This part closes one side of a tilting camera drum and carries the actuator that tilts it. The drum hangs under a small unmanned helicopter; 20 are built a year.

Datum: the tilt axis, with z = 0 on the lid's inner face and z positive outward.
- The drum has a round recess, 69.4 mm in diameter and 5 mm deep. The lid must sit centred in it, since the drum's other bearing is on the same axis.
- Three posts at z = 0, on a 30 mm radius at 60°, 180° and 300°, with 1.8 mm pilots for 2.2 mm tapping screws.
- Actuator: inside, against z = 0. It is 36 mm in diameter, with four M3 threads on a 14.8 mm radius at 45°. Its 22 mm output flange passes outward through the lid.
- A fixed cheek begins at z = 5.5, so nothing may stand proud of z = 5.
- Peak torque 0.6 Nm; 12 N sideways in a landing.

Everything must finish below the drum's flat side, because the cheek is only 0.5 mm beyond it. The lid fills the 5 mm recess, and all screw heads are sunk to 3 mm. The actuator's M3 button heads are 1.65 mm high and the tapping heads 1.8 mm, so both stay under the surface.

One 36.5 mm recess takes all four actuator heads and is simpler than four wells. The flange turns in a 23 mm hole.

The rim does the centring: 69 mm in 69.4 mm leaves 0.2 mm all round. The three outer holes are therefore 2.7 mm, loose on their 2.2 mm screws, so that printing scatter cannot fight the rim.

Torque is no problem: 0.6 Nm at 30 mm is about 7 N a screw. PA12 printed from powder is strong enough and matches the recess without machining.

The part in CadQuery (millimetres):

```python
"""Drum lid."""

import math
import cadquery as cq

CLEAR = {2: 2.4, 2.5: 2.9, 3: 3.4, 4: 4.5, 5: 5.5}  # clearance holes for metric screws, by thread size


def polar(r, degrees):
    return r * math.cos(math.radians(degrees)), r * math.sin(math.radians(degrees))


ACTUATOR_BOLTS = [polar(14.8, a) for a in range(45, 360, 90)]
LID_T = 5
LID_SCREWS, LID_HOLE = [polar(30, a) for a in (60, 180, 300)], 2.7  # the lid's rim places it; its holes take up the scatter of printing


def make_drum_lid():
    """Its inner face is z = 0."""
    return (
        cq.Workplane("XY")
        .circle(69 / 2)
        .extrude(LID_T)
        .faces(">Z")
        .workplane(origin=(0, 0, LID_T))
        .cboreHole(23, 36.5, LID_T - 3)  # for the heads of the actuator's screws
        .pushPoints(ACTUATOR_BOLTS)
        .hole(CLEAR[3])
        .pushPoints(LID_SCREWS)
        .cboreHole(LID_HOLE, 5, LID_T - 3)
    )


result = make_drum_lid()
```
